In an electric hoist, wires must cross the greasy chain room between two frame plates. Two conduits do this in each hoist, so 6,000 are needed a year.
- The plates are 8 mm thick, with inner faces 48 mm apart and a 22 mm hole in each, in line.
- Between the plates the conduit passes through a 28 mm hole in a casting.
- An O-ring of 22 mm bore and 2 mm cord lies round each hole, against the plate's inner face. It needs about 20% squeeze.
- One conduit takes seven wires of 2.8 mm; the other takes a 9 mm cable and two 2 mm wires.
- The ends may not stand out beyond the plates.
- The plates are closed over the conduit and hold it in place. It carries no load.

A tube with a shoulder near each end can be trapped between the plates without any fastener. I take S235 tube, 26 mm outside and 18 mm inside, turn both ends down and zinc plate it. The bore passes the 9 mm cable with a wire on each side.

The ends are 21.6 mm, an easy fit in the 22 mm holes. The thick middle is 44.8 mm long, which leaves 1.6 mm at each plate for the 2 mm O-ring: a squeeze of 20%. The shoulder runs out to 26 mm, so it backs the ring's full width, and it still clears the 28 mm hole in the casting.

Each end is 9.6 mm long, the 1.6 mm gap plus the 8 mm plate, so it finishes flush outside. Chamfers of 0.5 mm ease it into the holes. Left sharp, the bore's own edges could cut the insulation of the mains wires that rest on them as the hoist shakes. Both are therefore rounded to a radius of 0.8 mm, which leaves 0.5 mm of flat on the end's 1.8 mm wall.

The model, in CadQuery:

```python
"""Conduit."""

import cadquery as cq

INNER, PLATE_T = 24, 8
CONDUIT_BORE = 18
CONDUIT_SEAL = (22, 2)
SEAL_GAP = 0.8 * CONDUIT_SEAL[1]
CONDUIT = [(21.6, PLATE_T + SEAL_GAP), (26, 2 * (INNER - SEAL_GAP)), (21.6, PLATE_T + SEAL_GAP)]

steps = CONDUIT
bore = CONDUIT_BORE
edge = 0.5
bore_radius = 0.8  # rounds the bore's edges, where the wires rest

result = (
    cq.Workplane("XY")
    .circle(steps[0][0] / 2)
    .extrude(steps[0][1])
    .faces(">Z")
    .workplane()
    .circle(steps[1][0] / 2)
    .extrude(steps[1][1])
    .faces(">Z")
    .workplane()
    .circle(steps[2][0] / 2)
    .extrude(steps[2][1])
    .faces("<Z or >Z")
    .edges()
    .chamfer(edge)
    .faces(">Z")
    .workplane()
    .hole(bore)
    .faces("<Z or >Z")
    .edges(cq.selectors.RadiusNthSelector(0))
    .fillet(bore_radius)
)
```
